- One of eight that hold a small transformer on a circuit board and connect the ends of its windings.
- The pin stands in a plastic rail 2.2 mm thick that lies on the board and is moulded round it.
- Below the rail: a 1.6 mm board with a 1.3 mm plated hole, soldered on the far side.
- Above the rail: the winding's end is wrapped round the pin and dip soldered. The thickest is litz of 1.3 mm.
- The transformer's core hangs 5 mm above the rail and must not be touched.
- Highest current: 3.8 A.
- 1.6 million a year.

At 1.6 million a year this should be nothing more than a cut length of wire. I take round phosphor bronze, stiff enough to wrap a winding on and easy to solder once tinned.

The diameter is 1.1 mm, which leaves 0.2 mm of play in the board's hole for eight pins to find their places together. Its section is 0.95 mm², so 3.8 A gives 4 A/mm² over a very short path.

The length comes from three parts. Below the rail I need 3.6 mm: 1.6 for the board and 2 to stand out for the solder. The rail takes 2.2 mm. Above it, 1.4 mm holds one wrap of the 1.3 mm litz. That makes 7.2 mm, and the top stays 3.6 mm below the core.

There is no head, kink or flat, so either end can go up in the mould.

The model, in CadQuery:

```python
"""Transformer pin."""

import cadquery as cq

LEAD_L = 3.6
PIN_RAIL = (7, 30, 2.2)
PIN_WRAP = (2.4, 1.4)
PIN_D = 1.1

result = (
    cq.Workplane("XY", origin=(0, 0, -LEAD_L))
    .circle(PIN_D / 2)
    .extrude(LEAD_L + PIN_RAIL[2] + PIN_WRAP[1])
)
```
